Cables with a 16 mm sheath have to be anchored at three places in a car charger, two in its box and one in the connector's handle, so that a 100 N tug doesn't reach the terminals; that makes 60,000 pieces a year. At each place the sheath lies in a cradle of 7.3 mm radius about the cable's axis, between two bosses that stand 12 mm to either side, end 1 mm above the axis and have pilot holes for 2.9 mm tapping screws with 5.5 mm heads. Free room is 15 mm above the axis, 40 mm across at the height of the bosses and 12 mm along the cable, close to mains conductors and in air of up to about 72 °C.

One clamp serves all three places, so a single mould makes all 60,000. It is an arch with two flat ears, the same both ways round.

The bed has the cradle's radius, 7.3 mm. Together they close to 14.6 mm on a 16 mm sheath and bite 0.7 mm on each side. The ears land on the bosses at that point, so the bite doesn't depend on how hard the screws are driven.

The squeeze lasts for years in warm air, where an unfilled plastic would creep and let go. Glass-filled polyamide creeps less, and the V0 grade suits a place beside mains conductors.

The arch is 4.7 mm thick and ends 12 mm above the axis, 3 mm inside the limit. The ears are 3.5 mm thick and the clamp is 10 mm wide. At ear height the arch reaches 11.1 mm out, in the way of screw heads centred at 12 mm, so round seats are sunk into its flanks. The bed is less than a half circle, and the mould opens without slides.

CAD program (CadQuery, mm):

```python
"""Cable clamp."""

from math import radians, tan
import cadquery as cq

DRAFT = 0.6
CLEAR = 3.4
CABLE_D = 16
CLAMP_SPAN = 24
CLAMP_W = 10
CLAMP_T = 4.7
CLAMP_EAR = 3.5
CLAMP_LIFT = 1
BITE = 0.7


def peg(d, z0, z1, draft=DRAFT):
    """Round, d across at z0, drafted toward z1."""
    height = abs(z1 - z0)
    return cq.Solid.makeCone(
        d / 2,
        d / 2 - height * tan(radians(draft)),
        height,
        cq.Vector(0, 0, z0),
        cq.Vector(0, 0, 1 if z1 > z0 else -1),
    )


def pad(w, h, r, z0, z1, draft=DRAFT):
    """Rectangular, w x h at z0, drafted toward z1."""
    outline = cq.Sketch().rect(w, h).vertices().fillet(r).reset()
    return (
        cq.Workplane("XY", origin=(0, 0, z0))
        .placeSketch(outline)
        .extrude(z1 - z0, taper=draft)
    )


inner, top = CABLE_D / 2 - BITE, CLAMP_LIFT + CLAMP_EAR
side = cq.Workplane("XZ", origin=(0, CLAMP_W, 0))
screws = cq.Workplane("XY").rarray(CLAMP_SPAN, 1, 2, 1)

result = (
    side.circle(inner + CLAMP_T).extrude(2 * CLAMP_W)
    .union(cq.Workplane("XY").box(2 * CLAMP_SPAN, 2 * CLAMP_W, 2 * top))
    .cut(side.circle(inner).extrude(2 * CLAMP_W, combine=False))
    .intersect(pad(CLAMP_SPAN + 9, CLAMP_W, 3, CLAMP_LIFT, CABLE_D, 1))
    .cut(screws.circle(CLEAR / 2).extrude(CABLE_D, combine=False))
    .cut(screws.eachpoint(lambda loc: peg(6.2, CABLE_D, top).moved(loc)))
)
```
